- Weight that keeps a manure robot on its rear castor and presses its driven wheels down.
- Used in two places: six in a stack on the rear deck, at least 38 kg together, and three on the tail of the blade's link, at least 19 kg together.
- Both places have four M10 bolts. From the middle of the stack they stand 35 mm fore and aft and 162 mm to each side.
- Room at both places: 145 mm fore and aft, of which 61 mm lie behind the middle of the stack, and 380 mm between the side walls. The deck stack may be 130 mm high, the tail stack 65 mm.
- Lowered in by hand from above, so no piece over 10 kg.
- Damp air with ammonia, some slurry splash.
- 2,700 a year, nine in each robot.

Both places share one bolt pattern, so one plate can serve both, and the height limits decide how thick it is. Three plates must fit in 65 mm, which points to 20 mm: the stacks become 60 and 120 mm high.

At 120 by 350 mm, less holes and corners, a plate weighs 0.83 dm³ × 7.85 = 6.5 kg. Six give 39 kg and three give 19.6 kg, and one person can lower each plate alone. The width leaves 15 mm to each side wall, too little for a gloved finger, and fingers under a plate would be caught as it lands. So each plate is lowered on two switchable hand magnets set on its top, each able to hold the 6.5 kg alone.

Plain S235 is dense enough and needs no strength here. It is laser-cut, the four holes are drilled to 11 mm for M10, and the plate is galvanised against the damp. The corners have a radius of 10 mm, which spares hands and cables on the way in. The edges round both faces would be sharp as the laser leaves them, and could cut a hand, so they are broken by 0.3 mm before the plate is galvanised.

The model, in CadQuery:

```python
"""Ballast plate."""

import cadquery as cq

BALLAST = (120, 350, 20)
BALLAST_BOLT = (35, 162)
EDGE_BREAK = 0.3  # on the cut edges that a hand meets, before galvanising

CLEAR = {3: 3.4, 4: 4.5, 5: 5.5, 6: 6.6, 8: 9, 10: 11}

plate = (
    cq.Workplane("XY")
    .box(*BALLAST, centered=(True, True, False))
    .edges("|Z")
    .fillet(10)
    .faces("|Z")
    .edges()
    .chamfer(EDGE_BREAK)  # round both faces
    .faces(">Z")
    .workplane(origin=(0, 0, BALLAST[2]))
    .rarray(2 * BALLAST_BOLT[0], 2 * BALLAST_BOLT[1], 2, 2)
    .hole(CLEAR[10])
)

result = plate
```
